Please design the folding propeller blade for the rotors of a small quadcopter that turn clockwise, seen from above. Two blades make a rotor and two rotors take this hand, so we need 400,000 a year.

Datum: the blade's pivot axis, with z = 0 on top of the motor. The pivot stands 5.2 mm from the rotor's axis. A screw with a plain shoulder, 2.8 mm across and 4.4 mm long, holds the blade; its head is 4.3 mm across and 1.1 mm high. The blade must swing freely, so that spinning straightens it and a hand can fold it.

Each blade lifts 0.2 N in hover at 5,600 rpm, and up to 0.4 N at 7,500 rpm. The next rotor's axis is 170 mm away. Folded, the blade may reach 75 mm from its pivot.

Beginners will fly it into furniture.

Long blades hover on less power, so I use most of the room: 65 mm from pivot to tip. That makes a rotor of 2 x (65 + 5.2) = 140 mm and leaves 30 mm to its neighbour.

The widest chord is about 18 mm. The pitch falls from about 20° at 15 mm from the pivot to 10° at the tip, since the outer part meets the air faster. Thickness falls from 1.7 to 0.75 mm, which keeps mass near the pivot.

At 7,500 rpm a blade of about 1 g, centred within 35 mm of the rotor's axis, pulls with up to 0.001 x 0.035 x 785² = 22 N. The eye is 6.6 mm across with a bore of about 3 mm. Counting only its widest band, under the screw's head, it offers some 5.6 mm² beside the bore, so the pull gives about 4 MPa.

The seat under the screw's head is 4.2 mm high. Against the 4.4 mm shoulder this leaves 0.2 mm of play, so the blade can't be clamped.

Moulded nylon bends in a knock where a brittle plastic would crack.

CAD program (CadQuery, mm):

```python
"""Blade A. The pivot is the z axis, as in the brief, but the top of the motor lies at z = 55 here, not at 0."""

import math
import cadquery as cq

BELL_TOP = 55
EYE_D = 6.6
EYE_LOW = 57.6
EYE_TOP = 60.5
PIN_D = 2.8
PIN_HEAD_D = 4.3
PIN_SHOULDER = 4.4
BLADE = [(1.8, 2.3, 59.3, -2.3, 58.7, 1.7), (5, 3.7, 59.7, -3.8, 58.1, 1.7), (9, 5.8, 60.4, -5.9, 56.9, 1.5), (15, 7.3, 61.4, -8.3, 55.7, 1.2), (22, 7.4, 61.2, -9.8, 55.1, 1.05),
         (32, 7.0, 59.9, -9.9, 54.9, 0.95), (44, 6.3, 58.6, -8.8, 54.9, 0.85), (56, 4.8, 57.5, -6.2, 55.2, 0.8), (65, 2.8, 56.8, -3.0, 55.8, 0.75)]
BLADE_EDGE = 0.6
BLADE_CAMBER = 0.045


def tan(angle):
    return math.tan(math.radians(angle))


def peg(d, z0, z1, draft):
    """A round boss or core pin that is d across at z0 and narrows toward z1."""
    h = z1 - z0
    if draft:
        solid = cq.Solid.makeCone(d / 2, d / 2 - h * tan(draft), h, cq.Vector(0, 0, z0))
    else:
        solid = cq.Solid.makeCylinder(d / 2, h, cq.Vector(0, 0, z0))
    return cq.Workplane(obj=solid)


def between(rows, s):
    """The row at s, on curves that pass through the given rows and never overshoot them."""
    rates = [[(v - u) / (b[0] - a[0]) for u, v in zip(a, b)] for a, b in zip(rows, rows[1:])]
    slopes = [rates[0], *([2 * p * q / (p + q) if p * q > 0 else 0 for p, q in zip(a, b)] for a, b in zip(rates, rates[1:])), rates[-1]]
    k = min(max(sum(row[0] <= s for row in rows) - 1, 0), len(rows) - 2)
    h = rows[k + 1][0] - rows[k][0]
    t = (s - rows[k][0]) / h
    return [(1 + 2 * t) * (1 - t) ** 2 * a + t * (1 - t) ** 2 * h * p + t * t * (3 - 2 * t) * b + t * t * (t - 1) * h * q for a, b, p, q in zip(rows[k], rows[k + 1], slopes[k], slopes[k + 1])]


def blade_rows():
    """Even stations along the blade: radius, the two edges and the middle of the camber line, thickness."""
    rows = [between(BLADE, BLADE[0][0] + (BLADE[-1][0] - BLADE[0][0]) * k / 17) for k in range(18)]
    return [(r, (a, za), (b, zb), ((a + b) / 2, (za + zb) / 2 + BLADE_CAMBER * (a - b - 4)), t) for r, a, za, b, zb, t in rows]


way = -1

sections = []
for r, *line, t in blade_rows():
    top, bottom = ([cq.Vector(r, way * y, z + s * h / 2) for (y, z), h in zip(line, (BLADE_EDGE, BLADE_EDGE, t))] for s in (1, -1))
    sections.append(cq.Wire.assembleEdges([
        cq.Edge.makeSpline([top[0], top[2], top[1]], parameters=[0, 1, 2]),
        cq.Edge.makeLine(top[1], bottom[1]),
        cq.Edge.makeSpline([bottom[1], bottom[2], bottom[0]], parameters=[0, 1, 2]),
        cq.Edge.makeLine(bottom[0], top[0]),
    ]))
seat = BELL_TOP + PIN_SHOULDER - 0.2

eye = (
    cq.Workplane("XZ")
    .polyline([(0, BELL_TOP), (2.7, BELL_TOP), (2.8, EYE_LOW), (EYE_D / 2, EYE_LOW + 0.3), (EYE_D / 2, EYE_TOP - 0.3), (EYE_D / 2 - 0.3, EYE_TOP), (0, EYE_TOP)])
    .close()
    .revolve(360, (0, 0), (0, 1))
)

blade = (
    cq.Workplane(obj=cq.Solid.makeLoft(sections))
    .union(eye)
    .cut(peg(PIN_HEAD_D + 0.4, seat, EYE_TOP + 1, draft=0))
    .cut(peg(PIN_D + 0.28, BELL_TOP, seat, draft=0.5))
)

result = blade
```
